When a limit switch fails, something must stop a nut from running off the top of its lifting screw. The screw ends in a flat face, 24 mm across, with an M8 thread 20 mm deep on its axis. The bronze nut has a cup in its top, 38 mm wide, whose floor rises towards that face from below; the nut's own thread opens that floor out to 33 mm. One nut may arrive first and push with 22 kN. Above the face there are only 9 mm of room when the platform is at its lowest. It works in grease, and the yearly number is 800.

The stop has to be wider than the nut's 33 mm thread and narrower than its 38 mm cup. A disc of 36 mm does both: it lands on the cup's floor and keeps 1 mm of play all round.

With 9 mm of headroom, I make it 8 mm thick and sink the screw's head into a 90 degree countersink, 18.2 mm wide at the top, so nothing stands proud. Below the cone, 3.4 mm of plain 9 mm hole remains.

The 22 kN act about 10 mm outside the head's seat and twist the disc like a ring, by 22,000 x 10 / 2π = 35 N·m. C45 yields right through at about 8² / 4 x 11 x 300 = 53, so it may dish slightly but holds. The M8 screw sees 22,000 / 36.6 = 600 MPa, so it has to be of class 10.9. The disc is turned from bar in one chucking and blackened. Small chamfers keep burrs off the bronze.

CAD program (OpenSCAD, mm):

```openscad
// Stop disc.

$fn = 96;

STOP_D = 36;
STOP_T = 8;
CLEAR = 9;     // M8 clearance hole
SINK = 4.6;    // depth of the 90 degree countersink
TOP_C = 0.5;   // chamfer on the top rim
BOTTOM_C = 0.3; // chamfer on the bottom rim

// Half section, from [radius, z] corners.
STOP_OUT = [
    [STOP_D / 2 - TOP_C, STOP_T],
    [STOP_D / 2, STOP_T - TOP_C],
    [STOP_D / 2, BOTTOM_C],
    [STOP_D / 2 - BOTTOM_C, 0]
];
STOP_IN = [
    [CLEAR / 2, 0],
    [CLEAR / 2, STOP_T - SINK],
    [CLEAR / 2 + SINK, STOP_T]
];
profile = concat(STOP_OUT, STOP_IN);

rotate_extrude()
    polygon(profile);
```
